Please design the main body of a small electric gripper. It holds the gearmotor above and the jaw guide below. Heights are from its lower end, X is the jaw travel.

- Gearmotor: stands on a face at 32 mm. 24 mm gearhead, 28 mm long, then a 28 mm motor up to 84 mm. Pilot 14 mm; four M3 threads on a 19 mm circle at 45°, screwed from below. A 13 mm bearing on its shaft passes down through the middle.
- Guide block: 27.97 x 25.97 mm, top at 22 mm, with a tongue 16 mm deep in Y above it to 23.5 mm; 27.4 mm deep below 16.2 mm. M2.5 threads front and back at 19 mm, X ±6.25. The jaws sweep X ±17 mm.
- Collar above: 62 mm across, 59 mm socket 1.3 mm deep, seating at 79.1 mm; four M3 on a 50 mm circle at 45°, 3 mm dowel at X -26.

Stay within 34 mm in Y up to 16 mm, and 75 mm diameter above. Load: 200 N along X or 40 N along Y, 48.5 mm below the lower end. 400 a year, light.

The body has to be narrow at the jaws, round at the collar and light. I cut it from aluminium 6061-T6 bar: turned and bored first, then pocketed from both ends, with the shoulder ball-milled and the outside painted. At 400 a year a mould wouldn't pay.

The jaws' sweep sets the nose. A mouth of 34.6 mm leaves them 0.3 mm at each end, and 1.2 mm walls make the nose 37 x 30 mm. Higher up the pocket narrows to 26 mm in Y, so the wall behind the countersunk face screws is 2 mm. The load along X gives 200 × 67.5 = 13.5 N m at those screws, 540 N on each if the four carry it alone.

A 3 mm inner wall carries the gearmotor. Its 14 mm bore centres the pilot and lets the bearing through. Above it the room widens in four steps, following the shoulder as it grows to 62 mm. The top has a 58.95 mm pilot, four tapped holes and the dowel hole.

The model, in build123d:

```python
"""Housing."""

import functools
import math
from build123d import *

BODY_D = 62
SEAM = 0.2
HOUSING_H = 77.6
NOSE_W, NOSE_D, NOSE_R = 37, 30, 5.5
SHOULDER = [(23.5, NOSE_W, NOSE_D, NOSE_R), (74, 63.5, 63.5, 31.3)]  # height over the nose end, width, depth, corner radius
SHOULDER_SWEEP = (0.7, 0.36, 0.68)  # share of each size's growth in the long curve; the rest is the cove under the rim
FACE_SCREW_PITCH, FACE_SCREW_Z = 12.5, 19
EDGE = 0.3  # lead-ins and broken edges
SLIP, PRESS = 0.05, 0.02
BOLT_R = 25
PILOT_D = 59
COLLAR_PILOT_H = 1.3
BODY_SCREW_ANGLES = (45, 135, 225, 315)
DOWEL_D = 3
DOWEL_X = -26
MOUTH_W, MOUTH_D, MOUTH_R, MOUTH_H = 34.6, 27.6, 3.8, 16.5
SEAT_D, SEAT_H = 26, 22
WELL_W, WELL_D, WELL_R, WALL_Z, WALL_T = 28, 23, 5.5, 29, 3
ROOM = [(WALL_Z + WALL_T, 34, 26.5, 7.5), (46, 36.5, 28.5, 7.5), (55, 40, 31, 11), (63, 44, 35, 15), (69, 45, 43, 21)]  # floor, width, depth and corner radius of each step
GEARHEAD_PILOT_D = 14
GEARHEAD_SCREW_R = 9.5
PITCH = {2: 0.4, 2.5: 0.45, 3: 0.5, 6: 1}
CLEAR = {2: 2.4, 2.5: 2.9, 3: 3.4, 6: 6.6}
SUNK_HEAD = 2.24  # ISO 10642, times the thread
REAM_STOCK = 0.2
HOUSING_TOP = HOUSING_H + SEAM + COLLAR_PILOT_H
BODY_HOLE = (5.5, 6.5)
DOWEL_HOLE = (5, 6)
UP = (Align.CENTER, Align.CENTER, Align.MIN)
CUT = Mode.SUBTRACT


def polar(radius, *angles):
    return [(radius * math.cos(math.radians(a)), radius * math.sin(math.radians(a))) for a in angles]


BODY_SCREWS = polar(BOLT_R, *BODY_SCREW_ANGLES)
GEARHEAD_SCREWS = polar(GEARHEAD_SCREW_R, *BODY_SCREW_ANGLES)
FACE_SCREW_XS = (-FACE_SCREW_PITCH / 2, FACE_SCREW_PITCH / 2)
NOSE_POCKET = [(MOUTH_H, MOUTH_W, MOUTH_D, MOUTH_R), (SEAT_H, MOUTH_W, SEAT_D, MOUTH_R), (WALL_Z, WELL_W, WELL_D, WELL_R)]


def outward(angle, radius, z, side=0):
    """A place on an upright wall, with its z pointing out along the angle."""
    return Rot(0, 0, angle) * Location(Plane((radius, side, z), (0, 1, 0), (1, 0, 0)))


def turned(*points):
    """A solid of revolution about z, from (radius, z) corners."""
    with BuildPart() as part:
        with BuildSketch(Plane.XZ):
            Polygon(*points, align=None)
        revolve(axis=Axis.Z)
    return part.part


def blind_hole(d, drill, depth, drill_depth):
    """Tapped or reamed to depth, with the rest of the drilled hole and its point below."""
    point = drill / 2 / math.tan(math.radians(59))
    return turned((0, 0), (0, -drill_depth - point), (drill / 2, -drill_depth), (drill / 2, -depth), (d / 2, -depth), (d / 2, 0))


def tapped_hole(d, depths):
    return blind_hole(d, d - PITCH[d], *depths)


def dowel_hole(d, depths):
    return blind_hole(d - PRESS, d - REAM_STOCK, *depths)


def shoulder_row(t):
    """Height, width, depth and corner radius at the share t of the shoulder's height."""
    grown = [t, *(sweep * t ** 2 + (1 - sweep) * t ** 9 for sweep in SHOULDER_SWEEP)]
    return [low + (high - low) * share for low, high, share in zip(*SHOULDER, grown)]


def flare(row, count):
    with BuildPart() as part:
        for k in range(count + 1):
            z, width, depth, radius = row(k / count * (1.45 - 0.45 * k / count))
            with BuildSketch(Plane.XY.offset(z)):
                RectangleRounded(width, depth, radius)
        loft()
    return part.part


@functools.cache
def housing_skin():
    with BuildPart() as part:
        add(flare(shoulder_row, 14))
        Cylinder(BODY_D / 2, HOUSING_H, align=UP, rotation=(0, 0, 135), mode=Mode.INTERSECT)
        with Locations((0, 0, SHOULDER[-1][0])):
            Cylinder(BODY_D / 2, HOUSING_H - SHOULDER[-1][0], align=UP, rotation=(0, 0, 135))
        chamfer(part.edges().group_by(Axis.Z)[-1], EDGE)
        with BuildSketch():
            RectangleRounded(NOSE_W, NOSE_D, NOSE_R)
        extrude(amount=SHOULDER[0][0])
        chamfer(part.edges().group_by(Axis.Z)[0], EDGE)
    return part.part


with BuildPart() as part:
    add(housing_skin())
    with Locations((0, 0, HOUSING_H)):
        Cylinder((PILOT_D - SLIP) / 2, HOUSING_TOP - HOUSING_H, align=UP)
    chamfer(part.edges().group_by(Axis.Z)[-1], EDGE)
    for floor, *section in ROOM:
        with BuildSketch(Plane.XY.offset(floor)):
            RectangleRounded(*section)
        extrude(amount=HOUSING_TOP - floor, mode=CUT)
    for height, *section in NOSE_POCKET:
        with BuildSketch():
            RectangleRounded(*section)
        extrude(amount=height, mode=CUT)
    chamfer(part.faces().sort_by(Axis.Z)[0].inner_wires()[0].edges(), EDGE)
    with Locations((0, 0, WALL_Z)):
        Cylinder(GEARHEAD_PILOT_D / 2, WALL_T, align=UP, mode=CUT)
        with Locations(*GEARHEAD_SCREWS):
            Cylinder(CLEAR[3] / 2, WALL_T, align=UP, mode=CUT)
    with Locations(*[(x, y, HOUSING_TOP) for x, y in BODY_SCREWS]):
        add(tapped_hole(3, BODY_HOLE), mode=CUT)
    with Locations((DOWEL_X, 0, HOUSING_TOP)):
        add(dowel_hole(DOWEL_D, DOWEL_HOLE), mode=CUT)
    with Locations(*[outward(a, NOSE_D / 2, FACE_SCREW_Z, x) for a in (90, 270) for x in FACE_SCREW_XS]):
        CounterSinkHole(CLEAR[2.5] / 2, 2.5 * SUNK_HEAD / 2, 3, 90)

result = part.part
```
